Inside a plug housing, two power terminals of opposite polarity must be held apart and their wires kept from pulling out. Measured from the cable end and the mating face, the sockets are 9.6 mm round, at 20.9 and 34.4 mm, starting 1.45 mm up. Each hangs on a copper lug, 10 mm wide and topping out at 20.45 mm, that turns down on its own side, 6.6 mm from the middle, to two 6.5 mm wires one above the other, 10.15 mm up on average. The housing is open at the cable end, 19.5 mm wide inside and 0.9 to 21.1 mm high, with a window in its floor from 2.8 to 5.8 mm along, 4.4 mm wide. A tug on the wires can reach 150 N; the poles must withstand 1000 V at up to 105 °C. The job calls for 100,000 a year.

I make this one moulding in PA6-GF30 V0 that takes both terminals from the sides and then slides into the housing with them. It is parted along its middle web, and each tool half reaches across to form one cradle, so there is no slide.

The cradles open to opposite sides. That leaves a 3.3 mm wall between the sockets, and about 1.4 mm between the rear socket and the long lug that passes it. A 1.6 mm web parts the wires.

Two plates near the cable end press the wires' insulation against the housing by 0.5 mm, which takes some of the tug off the welds. The rest goes through a snap arm under the web, 12.8 mm wide and 1.3 thick. Its barb, 3.8 mm wide and 0.7 deep, bears on the window's edge: 150 N over 2.7 mm² is 56 MPa, for a short tug. Snapping in bends the arm to about 1.1 percent strain.

CAD program (CadQuery, mm):

```python
"""Retainer."""

import cadquery as cq

draft, play, slack = 0.6, 0.1, 0.3  # slack takes up the scatter of two pieces
wire_d = 6.5
wire_pitch = 6.6
weld_l = 6.5
weld_w = 11.6
weld_t = 2.3
plug_w = 22.5
plug_h = 22.6
plug_wall = 1.5
face_t = 0.9
snap_x, snap_l, snap_w = 2.8, 3, 4.4
socket_xs = (34.4, 20.9)
socket_z = 1.45
socket_l = 16.5
lug_t = 2.5
lug_r = 2
lug_y = 6.6
lug_w = 10
lug_x = 9.3
lug_z = socket_z + socket_l
wire_z = lug_z - lug_r - weld_w / 2
plate_t, plate_pitch, web_t, arm_t, arm_w, arm_barb, wire_squeeze = 1.6, 3.6, 1.6, 1.3, 12.8, 0.7, 0.5


def span(u0, u1, v0, v1, r=0):
    """Sketches a rectangle between limits, with corners of radius r."""
    sketch = cq.Sketch().rect(u1 - u0, v1 - v0)
    if r:
        sketch = sketch.vertices().fillet(r).reset()
    return sketch.moved(cq.Location(((u0 + u1) / 2, (v0 + v1) / 2, 0)))


room_w = plug_w / 2 - plug_wall
room_top = plug_h - plug_wall
cradle = lug_w / 2 + play

side, top = lug_y - play, lug_z + lug_t
front, rear = socket_xs
retainer = (
    cq.Workplane("XZ")
    .placeSketch(span(rear - cradle - web_t, front + cradle - 0.4, socket_z, top, 0.3))
    .extrude(side, both=True, taper=draft)
)
# A cradle for each socket, open to its own side; the rear one is rounded, to leave room for the welds
for x, way in ((front, 1), (rear, -1)):
    retainer = retainer.cut(
        cq.Workplane("XZ", origin=(0, -way * cradle, 0))
        .placeSketch(span(x - cradle, x + cradle, 0, plug_h))
        .extrude(-way * plug_w, taper=-draft)
    )
retainer = retainer.edges(
    cq.selectors.NearestToPointSelector((rear - cradle, cradle, (socket_z + top) / 2))
).fillet(cradle - slack)
for way in (1, -1):
    retainer = retainer.cut(
        cq.Workplane("XZ", origin=(0, -way * (lug_y - weld_t - 2 * play), 0))
        .placeSketch(span(0, lug_x + weld_l + 2 * play, wire_z - weld_w / 2 - slack, plug_h))
        .extrude(way * plug_w, taper=-draft)
    )
# Web between the wires, and two plates that press their insulation against the housing's walls
web = (
    cq.Workplane("XZ")
    .placeSketch(span(1, rear - cradle - 1, socket_z + arm_t + 1, top))
    .extrude(web_t / 2, both=True)
)
plates = (
    cq.Workplane("XZ")
    .placeSketch(
        span(0, plate_t, face_t + play, room_top - 2 * play, 0.3),
        span(plate_pitch, plate_pitch + plate_t, wire_z - wire_pitch / 2 - 1.5, room_top - 2 * play, 0.3),
    )
    .extrude(room_w - 2 * play, both=True, taper=draft)
)
wires = (
    cq.Workplane("YZ", origin=(0, 0, wire_z))
    .rarray(2 * (lug_y - wire_d / 2 + wire_squeeze) + plug_w, 1, 2, 1)
    .rect(plug_w, wire_pitch + wire_d - wire_squeeze)
    .extrude(plate_pitch + plate_t)
    .edges("|X")
    .fillet((wire_d - wire_squeeze) / 2)
)
retainer = retainer.union(web).union(plates).cut(wires)
# A wide snap arm, close to its barb, takes the pull of the wires
heel, toe, low, under = snap_x + slack, snap_x + snap_l - slack, face_t - arm_barb, face_t + 2 * play
arm = (
    cq.Workplane("XZ")
    .placeSketch(span(heel, rear - cradle - 0.3, under, under + arm_t))
    .extrude(arm_w / 2, both=True, taper=draft)
)
barb = (
    cq.Workplane("XZ")
    .polyline([(heel, low), (heel + 0.5, low), (toe, under), (toe, under + 0.5), (heel, under + 0.5)])
    .close()
    .extrude(snap_w / 2 - slack, both=True)
)

result = retainer.union(arm).union(barb)
```
